- Rocker that swings both moving contacts of a 10 A two-pole breaker. 1,000,000 a year, 4,000 operations, up to 110 °C.
- Datum: its axis at mid-width; X rearward, Y up, Z across, mm.
- Case: bearings 4.1 bore at Z ±5.05 to ±7.9; stop face at X 5.7, Y -10 to -4.5, met after 19.4° of opening.
- Contacts: 1.2 thick at Z ±4.3, turning on the same axis in 4.2 holes. Opening picks up their edges, radial at 18°, after 6°.
- Springs push rearward: 10.5 N at (-0.8, -9, ±4.3), 2.8 across; 2.8 N at (-5, -15.5, 0), 5 across.
- Trip lever: 2.6 wide, on a 1.5 x 6 pin at the axis, resting at -40°. Its 2.2 spring stands at (-5.2, -8.5).
- Catch and link: 3.0 wide together. The catch turns on a 1.5 x 6 pin at (-3.0, 12.1); another at (0.4, 13.4) stops it. The link pushes with 25 N.
- Lever and catch overlap by only 0.5.

A latch overlap of 0.5 mm depends on where this part holds its pins. It is therefore moulded in glass-filled PBT, since polyamide would swell with moisture.

- **Fork:** two cheeks, 1.4 mm thick at the base, stand inside the contacts. The slot is 2.8 mm wide at its root and 3.2 mm at the catch, because its slide needs draft. That leaves room for the 3.0 mm of catch and link.
- **Trunnions:** 4 mm, turning in the case and carrying the contacts. A 1.8 mm bore lets the lever's pin pass through, so it grips only in the cheeks.
- **Lugs:** each stands 6° short of its contact's edge. The carrier gains speed before it pulls the contact off, and wear has an allowance.
- **Strength:** the springs turn it with 2 × 10.5 × 9 + 2.8 × 15.5 = 232 N·mm. That is about 2 MPa in the two cheeks, 15 mm deep at the axis, so they hardly bend.

The model, in CadQuery:

```python
"""Carrier."""

from math import acos, atan2, cos, degrees, hypot, radians, sin, tan
import cadquery as cq

HEIGHT = 85
MID = HEIGHT / 2
DRAFT = 0.6
PLAY = 0.1
POLE = 4.3  # pole centres and case seams, each side of the middle
AXIS = (-59, MID)
THROW = 73
PIVOT = (-43, MID)
CRANK_R = 4.8
CRANK_ANGLE = 21
CATCH_R = 12.5
CATCH_ANGLE = 104
EYE_R, EYE_ANGLE = 4.5, -114  # the link pushes close by the catch's pivot, so the latch bears a sixth of its force
FORK, CHEEK, CARRIER_FRONT, TRUNNION_D, TRUNNION_END, PIN_D, PIN_LONG = 1.4, 2.8, -8.2, 4, 7.7, 1.5, 6
ARM_T = 1.2
ARM_EDGE = 18
WIPE = 6
REST_ANGLE = -40
STOP_R = 3.6
STOP_ANGLE = 20
STOP_X = -37.3
CONTACT_SEAT, OPENING_SEAT, LEVER_SEAT = (-0.8, -9), (-5, -15.5), (-5.2, -8.5)  # on the carrier


def polar(r, angle, about=(0, 0)):
    return about[0] + r * cos(radians(angle)), about[1] + r * sin(radians(angle))


def turned(point, angle, about=(0, 0)):
    """A point of a frame that is turned by angle and stands at about."""
    return polar(point[1], angle + 90, polar(point[0], angle, about))


def outline(*points):
    """A sketch from corners (x, y) or (x, y, radius), counterclockwise."""
    sketch = cq.Sketch().polygon([p[:2] for p in points + points[:1]])
    for x, y, r in (p for p in points if len(p) > 2):
        sketch = sketch.vertices(cq.selectors.NearestToPointSelector((x, y, 0))).fillet(r).reset()
    return sketch


CRANK = polar(CRANK_R, CRANK_ANGLE)
CATCH_PIVOT = polar(CATCH_R, CATCH_ANGLE)
CATCH_EYE = polar(EYE_R, EYE_ANGLE, CATCH_PIVOT)
STOP_PIN = polar(STOP_R, STOP_ANGLE, CATCH_PIVOT)
LINK = cq.Vector(PIVOT) + cq.Vector(CATCH_EYE) - cq.Vector(AXIS) - cq.Vector(CRANK)


def swing(pivot, eye, crank):
    """The angle of eye about pivot at which the link reaches it from crank."""
    reach = cq.Vector(crank) - cq.Vector(pivot)
    apex = acos((hypot(*eye)**2 + reach.Length**2 - LINK.Length**2) / (2 * hypot(*eye) * reach.Length))
    return degrees(atan2(reach.y, reach.x) - apex - atan2(eye[1], eye[0])) % 360


OPEN = swing(PIVOT, CATCH_EYE, turned(CRANK, THROW, AXIS))  # the carrier's throw, about 19 degrees

stop = [turned((STOP_X - PIVOT[0], y), -OPEN) for y in (-10, -4.5)]
(sx, sy), (ox, oy), (lx, ly) = CONTACT_SEAT, OPENING_SEAT, LEVER_SEAT
low, front, lug = sy - 2.5, CARRIER_FRONT, ARM_EDGE - WIPE

fork = (
    cq.Workplane("XY")
    .placeSketch(outline((front, low), (ox, low), (ox, oy - 2.5), (ox + 2, oy - 2.5, 1), *stop,
                         polar(6, REST_ANGLE), polar(4, REST_ANGLE), (-0.5, ly), (front, ly)))
    .extrude(FORK, taper=DRAFT)
)
cheek = (
    cq.Workplane("XY", origin=(0, 0, FORK))
    .placeSketch(outline((2.4, 15.3, 2), (front, 15.3, 4), (front, low), (sx + 1.6, low), (sx + 1.6, sy), (3.2, -6),
                         (4.3, -3.9), (6.8, -1, 1), (6.8, 2.2, 1)))
    .extrude(CHEEK - FORK)
)
# the fork opens out for its slide
slide = (
    cq.Workplane("YZ", origin=(front, 0, 0))
    .polyline([(ly, FORK), (16, FORK), (16, FORK + (16 - ly) * tan(radians(DRAFT)))])
    .close()
    .extrude(16)
)

outside = cq.Workplane("XY", origin=(0, 0, CHEEK))
# seat of the contact spring
seat = (
    outside
    .polyline([(sx - 1.5, low), (sx + 1.6, low), (sx + 1.6, sy + 2.5), (sx - 1.5, sy + 2.5), (sx - 1.5, sy + 1.5),
               (sx, sy + 1.5), (sx, low + 1), (sx - 1.5, low + 1)])
    .close()
    .extrude(2.9)
)
arm_lug = (
    outside
    .polyline([turned(p, lug) for p in ((4.2, 0), (4.2, -1.6), (6.4, -1.6), (6.4, 0))])
    .close()
    .extrude(POLE + ARM_T / 2 - CHEEK)
)
collar = outside.circle(TRUNNION_D / 2 + 1).extrude(POLE - ARM_T / 2 - PLAY - CHEEK)
trunnion = outside.circle(TRUNNION_D / 2).extrude(TRUNNION_END - CHEEK, taper=DRAFT)
# the pin bites only in the cheeks
bore = (
    cq.Workplane("XY", origin=(0, 0, PIN_LONG / 2))
    .circle(PIN_D / 2 + 0.15)
    .extrude(TRUNNION_END - PIN_LONG / 2)
)

half = (
    fork.union(cheek.cut(slide))
    .union(seat)
    .union(arm_lug)
    .union(collar)
    .union(trunnion)
    .cut(bore)
)

pins = (
    cq.Workplane("XY", origin=(0, 0, -PIN_LONG / 2))
    .pushPoints([(0, 0), CATCH_PIVOT, STOP_PIN])
    .circle(PIN_D / 2 - 0.01)
    .extrude(PIN_LONG)
)

# round studs, rooted a little behind their feet
opening_stud = cq.Workplane("YZ", origin=(ox + 0.2, oy, 0)).circle(1.3).extrude(-(1.3 + 0.2))
lever_stud = cq.Workplane("XZ", origin=(lx, ly - 0.2, 0)).circle(0.75).extrude(-(1.2 + 0.2))

carrier = half.mirror("XY", union=True).cut(pins).union(opening_stud).union(lever_stud)

result = carrier
```
